- Protects the amplifier board and sensor plugs under a press drive, and carries its signal socket.
- Datum: a point on the housing's flat underside; x forward, depth measured down from the face.
- Board: 80 x 44, centred at x -30, parts 7.9 deep. Sensor plug: 9 across at x -102, 9.7 deep. Switch: x 102, 8.8 deep, with a 13 mm nut.
- Housing threads: M3 at x 0 and ±120, y ±27.5.
- A foam gasket, squeezed to 1 mm, lies between.
- Nothing may reach deeper than 12.5, the level of the neighbouring belt case.
- Socket: M8 x 1 thread, 9 long, facing sideways, away from the motor.
- Dust and oil mist, no washing. 200 a year.

Depth is the tight dimension. Below the gasket 11.5 mm remain, and the sensor plug uses most of it. A 1.5 mm floor leaves 10 mm inside, so the plug clears it by 1.3 mm.

The tray is 260 x 64 mm with walls 9 mm thick. That looks heavy, but the walls do three jobs: they give the foam a broad rim, they take the countersunk M3 heads, 6.7 mm across, and they hold the socket's whole thread without a nut. Inside, 242 x 46 mm leaves the board 1 mm on each side.

The socket's hole is at x 50, between the board and the switch, where its wires have room, and halfway up the wall.

I mill it from flat aluminium bar and paint it black. A folded sheet cover would be lighter, but it has no wall to thread the socket into and needs flanges for the gasket.

The model, in FreeCAD:

```python
"""Sensor cover. A flat tray along X, with its rim on Z = 0, which lies 1 mm below the housing's face.

As mounted, Z points down and Y away from the motor.
"""

import FreeCAD as App
import Part
from FreeCAD import Vector

CLEAR = {3: 3.4, 4: 4.5, 5: 5.5, 6: 6.6, 8: 9.0}
MOUTH = 0.3  # chamfer on tapped and reamed holes
SQUARE = 115
HALF = SQUARE / 2
GASKET_GAP = 1
CASE_H = 140
BOX_L = 260
BOX_W = 64
BOX_WALL = 9
BOX_TOP = 1.5
BOX_R = 6
BOX_H = CASE_H / 2 - HALF - GASKET_GAP
BOX_SCREWS = [(u * (BOX_L / 2 - 10), s * (BOX_W - BOX_WALL) / 2) for u in (-1, 0, 1) for s in (-1, 1)]
BOX_M = 3
SOCKET_U = 50
SOCKET_H = BOX_H / 2
SOCKET_M = 8


def rounded_box(length, width, radius, height):
    """A box centred on the Z axis, standing on Z = 0, with its upright edges rounded."""
    box = Part.makeBox(length, width, height, Vector(-length / 2, -width / 2, 0))
    return box.makeFillet(radius, [e for e in box.Edges if e.BoundBox.ZLength > height / 2])


def countersink(size):
    """Takes the head of an ISO 10642 screw 0.1 under the face."""
    return 2.24 * size + 0.2


def through(d, depth, mouth):
    """A hole down from the origin, with a chamfered mouth."""
    r = d / 2
    outline = [(0, 0, 0), (r + mouth, 0, 0), (r, 0, -mouth), (r, 0, -depth), (0, 0, -depth), (0, 0, 0)]
    face = Part.Face(Part.makePolygon([Vector(*p) for p in outline]))
    return face.revolve(Vector(0, 0, 0), Vector(0, 0, 1), 360)


BOX_INSIDE = (BOX_L - 2 * BOX_WALL, BOX_W - 2 * BOX_WALL, BOX_R)
SOCKET_AT = App.Placement(Vector(SOCKET_U, BOX_W / 2, SOCKET_H), App.Rotation(Vector(1, 0, 0), -90))

cover = rounded_box(BOX_L, BOX_W, BOX_R, BOX_H)
cover = cover.makeChamfer(0.5, [e for e in cover.Edges if e.CenterOfMass.z > BOX_H - 0.01])
cover = cover.cut(rounded_box(*BOX_INSIDE, BOX_H - BOX_TOP))

down = Vector(0, 0, -1)
head_r = countersink(BOX_M) / 2
for x, y in BOX_SCREWS:
    at = Vector(x, y, BOX_H)
    cover = cover.cut(Part.makeCylinder(CLEAR[BOX_M] / 2, BOX_H, at, down))
    cover = cover.cut(Part.makeCone(head_r, 0, head_r, at, down))  # 90 degrees

socket = through(SOCKET_M, BOX_WALL + 1, MOUTH)
cover = cover.cut(socket.transformed(SOCKET_AT.toMatrix()))

result = cover.removeSplitter()
Part.show(result)
```
